An air cleaner inside a round robot must draw from the room, not from the robot's own body. This cowl leads air from the grille in the body shell to the fan. Needed: 600 a year, two to a robot.

Sizes in mm. Datum: the robot's axis, x outward through the middle of the grille.

- Fan: 120 square, with a 114 round mouth. Its face lies at x 197. Through-holes for M4 on a 105 square, with long screws that can hold the cowl as well.
- Shell: inside radius 217. It slides down over the cowl when the robot is closed, so the cowl itself must not touch it.
- Grille: a field of holes about 124 wide and 92 high.
- A foam strip, 6 thick and 12 wide, will be stuck round the outside of the cowl to close what gap remains.
- Flow about 55 m³/h, in air that may carry peroxide mist.

The cowl is a shallow tray with its open side toward the shell. Stainless sheet of 1 mm resists the peroxide and is stiff enough once four walls are folded up. It is cut flat by laser, which also shapes the curved edges at no extra cost.

At 130 mm square outside, it covers the fan's face and the whole grille field. The floor lies on the fan and has a 114 mm opening, the same as the fan's mouth, so no edge stands in the flow. Four 4.5 mm holes share the fan's screws.

The walls stop 1.5 mm short of the shell everywhere. Top and bottom walls follow an arc of 215.5 mm radius and are 18.5 mm high in the middle. The side walls are cut straight, 8.5 mm high, where the shell curves in. The foam strip bridges the 1.5 mm and covers the small slits at the folded corners.

The part in CadQuery (millimetres):

```python
"""Fan cowl. Leads the grille's air to the fan, so that it draws from the room and not from the body.
z counts from the floor that the robot stands on, so the middle of the grille lies at z = GRILLE_Z."""

import math
import cadquery as cq

WALL = 3
BODY_R = 220
GRILLE_Z = 553
DUCT_T = 1
COWL = 130
COWL_GAP = 1.5
CELL_X1 = 172
FAN, FAN_T, FAN_PITCH = 120, 25, 105  # 120 mm fan frame
CLEAR = {3: 3.4, 4: 4.5, 5: 5.5, 6: 6.6, 8: 9}

COWL_X = CELL_X1 + FAN_T


def block(depth, width, height, radius):
    """A block from x = 0, with its two upright edges there rounded."""
    return (
        cq.Workplane("XY")
        .box(depth, width, height, centered=(False, True, True))
        .edges("|Z and <X")
        .fillet(radius)
    )


def channel(depth, width):
    """A floor at x = 0 with two walls folded up to depth, short enough to leave a gap at each corner."""
    outer = 2 * DUCT_T
    height = width - 2 * (outer + 0.5)
    inside = block(depth, width - 2 * DUCT_T, height, outer - DUCT_T).translate((DUCT_T, 0, 0))
    return block(depth, width, height, outer).cut(inside)


reach = BODY_R - WALL - COWL_GAP
side_x = math.sqrt(reach ** 2 - (COWL / 2) ** 2)
centre = (COWL_X, 0, GRILLE_Z)

sides = channel(side_x - COWL_X, COWL).translate(centre)
ends = (
    channel(reach + 1 - COWL_X, COWL)
    .rotate((0, 0, 0), (1, 0, 0), 90)
    .translate(centre)
    .intersect(cq.Workplane("XY").circle(reach).extrude(2 * GRILLE_Z))
)

cowl = (
    sides.union(ends)
    .copyWorkplane(cq.Workplane("YZ", origin=centre))
    .circle(0.95 * FAN / 2)
    .cutBlind(DUCT_T)
    .rarray(FAN_PITCH, FAN_PITCH, 2, 2)
    .circle(CLEAR[4] / 2)
    .cutBlind(DUCT_T)
)

result = cowl
```
